This shaft carries one windscreen wiper arm and is rocked by a lever at its foot. Heights count from the foot of its bearing barrel.
- Two bushes of 10 mm bore, at 1 to 11 mm and 24.6 to 34.6 mm. Play 0.02 to 0.1 mm.
- An O-ring, 10 x 1.8 mm, seals on the shaft between 34.6 and 37 mm.
- A spring washer, 13.8 mm outside, presses down on the shaft at height 0 with 37 N.
- A snap ring of 0.8 mm wire for 10 mm shafts rests on a washer whose top is at 37.5 mm and keeps the shaft from dropping.
- The steel lever is 4 mm thick with a 10 mm hole, its top face at -1.5 mm. It must never work loose.
- The arm's hub takes a serrated 1:3 cone, 10 mm wide at height 42 and ending at 47.5. An M8 nut, 6.8 mm high, holds it.
- Torque: 55 N m if the blade is frozen.
- Rain and salt. 600,000 a year.

The ring groove is the weakest section under torque. At its root of 9.2 mm, 55 N m gives 360 MPa in shear, more than soft C45 bears. The shaft is therefore C45, induction hardened from the lever to the top of the cone.

The journal is ground to 9.95 mm, for 0.05 mm of play, and stays bare below the O-ring. The rest, with the ring groove, is zinc plated, because rain and salt reach it. The shaft is baked at about 200 °C straight after plating, or hydrogen from the bath could crack the hardened groove and cone.

A collar, 14 mm across and 1.5 mm thick, takes the spring washer above and the lever below. The foot is serrated and pressed into the lever. Its tail stays soft and is riveted over to a 13 mm head, so the serration carries the torque and the head keeps the lever on.

The blank is cold headed with its collar. Thread, groove and foot serration are rolled and the cone is knurled. The M8 thread ends at 58 mm, and stops one pitch short of the cone.

The part in CadQuery (millimetres):

```python
"""Spindle."""

import cadquery as cq

BARREL_H = 38
SPINDLE_D = 10
JOURNAL_PLAY = 0.05
SHIM_D = 14
SHIM_T = 0.5
RECESS = 1
RING_WIRE = 0.8
TAPER = 1 / 3  # of the serrated cone that takes the wiper arm, under an M8 nut
CONE_FROM, CONE_TO, SPINDLE_TIP, ARM_THREAD, ARM_PITCH = 42, 47.5, 58, 8, 1.25
LEVER_Z, SERRATION_D, RIVET_HEAD = -1.5, 10, 1.3  # a rolled serration bites into the lever
LINK_T = 4


def turned(*profile):
    """A body of revolution about z from (radius, height) corners."""
    return cq.Workplane("XZ").polyline(profile).close().revolve(360, (0, 0, 0), (0, 1, 0))


TOP_SHIM = BARREL_H - RECESS


def rivet_head(d, top):
    return turned((0, top), (0, top - RIVET_HEAD), (d / 2 - 0.6, top - RIVET_HEAD), (d / 2, top - 0.6), (d / 2, top))


def cone(r, low, high):
    """A serrated seat; like threads, serrations are drawn smooth."""
    return [(r, low), (r - TAPER / 2 * (high - low), high)]


def m8_end(shoulder, tip):
    """A rolled thread, which stops one pitch short of its shoulder."""
    r, blank = ARM_THREAD / 2, (ARM_THREAD - 0.65 * ARM_PITCH) / 2
    return [(blank, shoulder), (blank, shoulder + ARM_PITCH), (r, shoulder + ARM_PITCH), (r, tip - 1.5), (r - 1.5, tip), (1, tip), (0, tip - 0.4)]


r, groove = (SPINDLE_D - JOURNAL_PLAY) / 2, TOP_SHIM + SHIM_T
root = SPINDLE_D / 2 - RING_WIRE / 2
spindle = turned(
    (0, LEVER_Z - LINK_T), (SERRATION_D / 2, LEVER_Z - LINK_T), (SERRATION_D / 2, LEVER_Z), (SHIM_D / 2, LEVER_Z), (SHIM_D / 2, 0), (r, 0),
    (r, groove), (root, groove), (root, groove + RING_WIRE + 0.1), (r, groove + RING_WIRE + 0.1), *cone(r, CONE_FROM, CONE_TO), *m8_end(CONE_TO, SPINDLE_TIP),
).union(rivet_head(SERRATION_D + 3, LEVER_Z - LINK_T))

result = spindle
```
